A motor's lead leaves its aluminium housing through a window that is much larger than the lead, because the plug has to pass first.

- The window is a slot with round ends, 17 × 8 mm, through a wall 11 mm thick.
- The lead is three loose cores of 2.1 mm, together 4.6 mm across. It runs square to the wall, 1 mm off the window's middle along its length.
- The plug, 12.5 × 6 mm, is already on when this part is fitted from outside.
- The lead must not rub on the window's edge, and the rest of the opening must be covered.
- The motor gets warm, and the arm moves and shakes.
- Quantity: 3,000 a year, three per arm.

Since the plug is already on, the sleeve has to go round the lead from the side. A soft plug with a slit does that, and silicone stands the motor's warmth. It is pressed in a mould.

The shank is 17.3 × 8.3 mm, 0.3 mm over the window each way, so it holds by its own squeeze. It reaches 6 mm into the wall. A collar 1 mm thick stands 0.8 mm over the edge all round and stops it from slipping through.

The hole is 4.8 mm wide and 1 mm off the middle, in line with the lead. From it a slit 1.2 mm wide runs out through one long side, and the soft lips open for one core at a time. The squeeze narrows the slit but doesn't close it, so this is a guard and not a seal.

The model, in CadQuery:

```python
"""Arm lead sleeve. The three cores go in sideways, through its slit."""

import cadquery as cq

SLEEVE_L, SLEEVE_COLLAR, SLEEVE_BRIM, SLEEVE_GRIP, SLEEVE_PLAY, SLEEVE_SLIT = 6, 1, 0.8, 0.15, 0.2, 1.2
ARM_PHASES_D = 4.6
WINDOW_L, WINDOW_W, WINDOW_ASIDE = 17, 8, 1


def lead_sleeve_body():
    """Its collar lies on z = 0, and its shank is drawn unsqueezed."""
    body = cq.Workplane("XY")
    for over, height in ((SLEEVE_BRIM, SLEEVE_COLLAR), (SLEEVE_GRIP, -SLEEVE_L)):
        body = body.union(
            cq.Workplane("XY").slot2D(WINDOW_L + 2 * over, WINDOW_W + 2 * over, 90).extrude(height)
        )
    return body


bore = (
    cq.Workplane("XY")
    .center(0, WINDOW_ASIDE)
    .circle((ARM_PHASES_D + SLEEVE_PLAY) / 2)
    .extrude(SLEEVE_L, both=True)
)
slit = (
    cq.Workplane("XY")
    .center(0, WINDOW_ASIDE)
    .rect(WINDOW_W, SLEEVE_SLIT, centered=(False, True))
    .extrude(SLEEVE_L, both=True)
)

sleeve = lead_sleeve_body().cut(bore.union(slit))

result = sleeve
```
